Each corner post of a rolling garment rack needs an end piece that takes its castor. The post is a steel tube, 25 mm outside, with a seat 23 mm in diameter and 31 mm deep from its lower end; the castor has an M10 x 20 stem above a 17 mm hexagon, which must tighten against a flat face. The wheel brings up to 550 N at 24 mm from the post's axis, and a push adds up to 50 N sideways at the floor, 96 mm below that face; the rack lives in dry rooms, and 120,000 pieces are needed a year.

The offset wheel matters more than the weight: 550 N x 24 mm + 50 N x 96 mm = 18 N·m, which tries to rock the piece in its tube.

A long shank answers that. At 30 mm, the peak pressure on the seat is 6 x 18,000 / (23 x 30²) = 5.2 MPa. The shank is knurled and, once pressed in, 23.06 mm across, so it holds with 0.06 mm of grip; the knurl is rolled larger than that. A 3 mm flange as wide as the tube stops the press and gives the castor's hexagon its flat face.

I cold-head it from C10C steel, tap it and zinc-plate it. The thread runs through a 16 mm web, and the stem's last 4 mm stand free in the cup behind it. That cup opens from 16 to 18 mm, so the punch can withdraw. A countersink of 12.5 mm starts the stem, and a 1 mm chamfer starts the press.

The part in FreeCAD (millimetres):

```python
"""Foot insert."""

import math

import FreeCAD as App
import Part
from FreeCAD import Vector

TUBE_D = 25
SEAT_D = 23
PLUG_D, PLUG_LEAD, PLUG_R, PLUG_CUP_D = SEAT_D + 0.06, 1, 0.2, 18
POST_THREAD = 10
POST_SINK = 12.5
INSERT_L, INSERT_FLANGE, INSERT_EDGE, INSERT_WEB = 30, 3, 0.5, 16


def make_plug(length, flange, edge, web):
    """Its face at z = 0; behind the flange a shank, cupped down to the web. Its knurl is drawn as a plain cylinder, at its size once pressed in."""
    reach = PLUG_D / 2 + PLUG_R
    top = flange + length
    flange_side = Part.makePolygon([
        Vector(0, 0, 0),
        Vector(TUBE_D / 2 - edge, 0, 0),
        Vector(TUBE_D / 2, 0, edge),
        Vector(TUBE_D / 2, 0, flange),
        Vector(reach, 0, flange),
    ])
    mid = PLUG_R * (1 - math.sqrt(0.5))
    shank_root = Part.Arc(
        Vector(reach, 0, flange),
        Vector(PLUG_D / 2 + mid, 0, flange + mid),
        Vector(PLUG_D / 2, 0, flange + PLUG_R),
    ).toShape()
    shank_and_cup = Part.makePolygon([
        Vector(PLUG_D / 2, 0, flange + PLUG_R),
        Vector(PLUG_D / 2, 0, top - PLUG_LEAD),
        Vector(PLUG_D / 2 - PLUG_LEAD, 0, top),
        Vector(PLUG_CUP_D / 2, 0, top),
        Vector(PLUG_CUP_D / 2 - 1, 0, web),
        Vector(0, 0, web),
        Vector(0, 0, 0),
    ])
    profile = Part.Wire(flange_side.Edges + [shank_root] + shank_and_cup.Edges)
    return Part.Face(profile).revolve(Vector(0, 0, 0), Vector(0, 0, 1), 360)


plug = make_plug(INSERT_L, INSERT_FLANGE, INSERT_EDGE, INSERT_WEB)

# M10 castor stem
plug = plug.cut(Part.makeCylinder(POST_THREAD / 2, INSERT_FLANGE + INSERT_L))
plug = plug.cut(Part.makeCone(POST_SINK / 2, 0, POST_SINK / 2))

result = plug
Part.show(result)
```
